- Job: the soft part of a 55 mm suction cup for robots. It seals on dry panels at 0.7 bar below atmosphere.
- Datum: end face of the zinc fitting's nose, heights upward along the bore.
- Fitting inside the cup: nose ⌀5.6 from 0 to 2 mm; collar ⌀13 from 2 to 4 mm, with two flats 11.5 mm apart and rounded edges; stem ⌀7.5 up to a flange ⌀18.8, whose underside is at 7.9 mm. Air leaves through a ⌀4 bore in the nose.
- Room: free lip no more than 10 mm below the datum.
- Loads: 106 N pull, 26 N sideways.
- Work up to 5 degrees out of true; 0.5 mm aluminium sheet must stay flat.
- No residue that spoils paint; a million picks at 0 to 50 °C.
- 60,000 a year.

Paint rules out silicone, and a million picks call for wear resistance, so I use polyurethane: TPU of 60 Shore A, injection moulded round the primed fitting. The bond under the flange alone covers 233 mm², which puts 106 N at 0.45 MPa.

The skirt thins from about 4 mm at the root to 1.1 mm at the lip, so the edge follows sloping work. Its face rises at 20 degrees to the port's floor, level with the nose.

Two curved pads stop the work after 3.5 mm of travel, and 24 nubs, 1 mm high, carry thin sheet between them and the sealing band. Slots in the pads keep the face open to the bore. The outer 6 mm or so stays smooth to seal.

One slide forms rim and face, so no seam crosses the sealing band. The gate is cut off in the neck's side, where a 0.75 mm pit does no harm.

CAD program (CadQuery, mm):

```python
"""Cup. Its origin is the middle of the port's floor, toward which it shrinks on the fitting."""

import math
import cadquery as cq

LIP_D = 55
LIP_EDGE = 1.1
LIP_BEVEL = 0.2
FACE_ANGLE = 20
FLOOR_Z = 7.6
FLOOR_FILLET = 1
ROOT_Z = 10.8
ROOT_FILLET = 1.5
NECK_D = 19
NECK_TOP = 15.5
NECK_DRAFT = 2
STROKE = 3.5  # lip plane to the stop
STOP_OUTER_D = 16
STOP_INNER_D = 11.4
STOP_DRAFT = 3
STOP_CORNER = 0.7
STOP_FILLET = 0.3
SLOT_WIDTH = 3.2
NUB_D = 2.7
NUB_HEIGHT = 1
NUBS_IN_RING = 12
NUB_INNER_CIRCLE = 31
NUB_OUTER_CIRCLE = 39.5
SEAM_D = 22  # ring seam on the back, from which two parting seams run to the rim
SEAM_HEIGHT = 0.1
SEAM_WIDTH = 0.3
SCAR_D = 2.5  # the round pit in the neck's side, where the gate is cut off
SCAR_DEPTH = 0.75
SCAR_Z = 13.3
SCAR_ANGLE = -30  # about the bore; the two parting seams lie in the same plane
FLANGE_D = 18.8  # turned to h7: the cup's mould shuts on it
FLANGE_T = 0.7
NOSE_D = 5.6
NOSE_LENGTH = 2
COLLAR_D = 13  # leaves 3.1 of elastomer round it at the skirt's root
COLLAR_T = 2
COLLAR_FLATS = 11.5  # key the cup against turning
COLLAR_CORNER = 3  # at the ends of the flats
COLLAR_ROUND = 0.9  # on both edges of the rim, all round
STEM_D = 7.5
CAST_FILLET = 0.5
CAST_DRAFT = 2


def tan(degrees):
    return math.tan(math.radians(degrees))


CONTACT_R = LIP_D / 2 - LIP_BEVEL
ROOT_R = NECK_D / 2 + (NECK_TOP - ROOT_Z) * tan(NECK_DRAFT)
SCAR_R = NECK_D / 2 + (NECK_TOP - SCAR_Z) * tan(NECK_DRAFT)
COLLAR_Z = FLOOR_Z + NOSE_LENGTH
COLLAR_TOP = COLLAR_Z + COLLAR_T
HEX_Z = NECK_TOP + FLANGE_T


def face_z(radius):
    """Height of the conical suction face above the lip plane."""
    return (CONTACT_R - radius) * tan(FACE_ANGLE)


def back_z(radius):
    """Height of the conical back above the lip plane."""
    return LIP_EDGE + (ROOT_Z - LIP_EDGE) * (LIP_D / 2 - radius) / (LIP_D / 2 - ROOT_R)


def collar():
    """The drafted disc buried in the neck, with two flats and no edge that could cut the elastomer."""
    rise = COLLAR_D / 2 * tan(CAST_DRAFT)
    return (
        cq.Workplane("XZ")
        .polyline([(0, COLLAR_Z - rise), (COLLAR_D / 2, COLLAR_Z), (COLLAR_D / 2, COLLAR_TOP), (0, COLLAR_TOP + rise)])
        .close()
        .revolve(360, (0, 0, 0), (0, 1, 0))
        .intersect(cq.Workplane("XY").rect(NECK_D, COLLAR_FLATS).extrude(NECK_TOP))
        .edges("|Z and (>Y or <Y)")
        .fillet(COLLAR_CORNER)
        .faces("%CONE")
        .edges("not %LINE")
        .fillet(COLLAR_ROUND)
    )


def anchor():
    """Nose, collar, stem and flange: the end of the fitting that the cup is moulded round and bonded to."""
    draft = tan(CAST_DRAFT)
    return (
        cq.Workplane("XZ")
        .polyline(
            [
                (0, FLOOR_Z),
                (NOSE_D / 2, FLOOR_Z),
                (NOSE_D / 2, COLLAR_Z),
                (STEM_D / 2, COLLAR_Z),
                (STEM_D / 2, NECK_TOP - (FLANGE_D - STEM_D) / 2 * draft),
                (FLANGE_D / 2, NECK_TOP),
                (FLANGE_D / 2, HEX_Z),
                (0, HEX_Z + FLANGE_D / 2 * draft),
            ]
        )
        .close()
        .revolve(360, (0, 0, 0), (0, 1, 0))
        .union(collar())
        .edges("%CIRCLE")
        .filter(lambda e: e.IsClosed() and e.radius() < COLLAR_FLATS / 2 and e.Center().z > FLOOR_Z + CAST_FILLET)
        .fillet(CAST_FILLET)
    )


def cup_body():
    """The cup as the mould forms it, before the fitting's room is taken out."""
    floor_r = CONTACT_R - FLOOR_Z / tan(FACE_ANGLE)
    pad_height = COLLAR_Z - STROKE
    pad_spread = pad_height * tan(STOP_DRAFT)
    dome_r = (NUB_D**2 / 4 + NUB_HEIGHT**2) / (2 * NUB_HEIGHT)

    # Stop: two curved pads, whose slots keep the face open to the bore
    slot = (
        cq.Workplane("XZ")
        .polyline(
            [
                (-SLOT_WIDTH / 2, STROKE),
                (SLOT_WIDTH / 2, STROKE),
                (SLOT_WIDTH / 2 - pad_spread, COLLAR_Z),
                (-SLOT_WIDTH / 2 + pad_spread, COLLAR_Z),
            ]
        )
        .close()
        .extrude(STOP_OUTER_D, both=True)
    )
    pads = (
        cq.Workplane("XZ")
        .polyline(
            [
                (STOP_INNER_D / 2, STROKE),
                (STOP_OUTER_D / 2, STROKE),
                (STOP_OUTER_D / 2 + pad_spread, COLLAR_Z),
                (STOP_INNER_D / 2 - pad_spread, COLLAR_Z),
            ]
        )
        .close()
        .revolve(360, (0, 0, 0), (0, 1, 0))
        .cut(slot)
        .edges()
        .filter(lambda e: STROKE + STOP_FILLET < e.Center().z < FLOOR_Z)
        .fillet(STOP_CORNER)
        .faces("<Z")
        .edges()
        .fillet(STOP_FILLET)
    )

    # Skirt and neck
    section = (
        cq.Sketch()
        .polygon(
            [
                (0, FLOOR_Z),
                (floor_r, FLOOR_Z),
                (CONTACT_R, 0),
                (LIP_D / 2, LIP_EDGE),
                (SEAM_D / 2, back_z(SEAM_D / 2)),
                (SEAM_D / 2, back_z(SEAM_D / 2) + SEAM_HEIGHT),
                (ROOT_R, ROOT_Z),
                (NECK_D / 2, NECK_TOP),
                (0, NECK_TOP),
                (0, FLOOR_Z),
            ]
        )
        .vertices(cq.selectors.NearestToPointSelector((ROOT_R, ROOT_Z, 0)))
        .fillet(ROOT_FILLET)
        .reset()
        .vertices(cq.selectors.NearestToPointSelector((floor_r, FLOOR_Z, 0)))
        .fillet(FLOOR_FILLET)
        .reset()
    )
    skirt = cq.Workplane("XZ").placeSketch(section).revolve(360, (0, 0, 0), (0, 1, 0))

    # Blend round the foot of each pad
    foot_z = face_z(STOP_OUTER_D / 2 + pad_spread)
    body = (
        pads.union(skirt)
        .edges()
        .filter(lambda e: foot_z < e.Center().z < COLLAR_Z and abs(e.Center().x) > SLOT_WIDTH / 4)
        .fillet(STOP_FILLET)
    )

    # Two parting seams down the back, running out at the rim
    inner_r, outer_r = SEAM_D / 2 - SEAM_WIDTH, LIP_D / 2 - SEAM_WIDTH
    seams = (
        cq.Workplane("XZ")
        .polyline(
            [
                (inner_r, back_z(inner_r) - SEAM_HEIGHT),
                (outer_r, back_z(outer_r) - SEAM_HEIGHT),
                (outer_r, back_z(outer_r) + SEAM_HEIGHT / 2),
                (inner_r, back_z(inner_r) + SEAM_HEIGHT / 2),
            ]
        )
        .close()
        .extrude(SEAM_WIDTH / 2, both=True)
        .mirror("YZ", union=True)
        .rotate((0, 0, 0), (0, 0, 1), SCAR_ANGLE)
    )
    body = body.union(seams)

    # Two staggered rings of domed nubs carry thin work
    sink = dome_r - NUB_HEIGHT  # from the face to the dome's centre
    for circle, start in ((NUB_OUTER_CIRCLE, 0), (NUB_INNER_CIRCLE, 180 / NUBS_IN_RING)):
        centre_r = circle / 2 + sink * math.sin(math.radians(FACE_ANGLE))
        centre_z = face_z(circle / 2) + sink * math.cos(math.radians(FACE_ANGLE))
        nubs = (
            cq.Workplane("XY", origin=(0, 0, centre_z))
            .polarArray(centre_r, start, 360, NUBS_IN_RING)
            .sphere(dome_r)
        )
        body = body.union(nubs)
    return body


# Gate scar
scar = cq.Workplane(
    obj=cq.Solid.makeCone(
        SCAR_D,
        0,
        2 * SCAR_DEPTH,
        pnt=cq.Vector(SCAR_R + SCAR_DEPTH, 0, SCAR_Z),
        dir=cq.Vector(-1, 0, 0),
    )
).rotate((0, 0, 0), (0, 0, 1), SCAR_ANGLE)

result = cup_body().cut(anchor()).cut(scar).translate((0, 0, -FLOOR_Z))
```
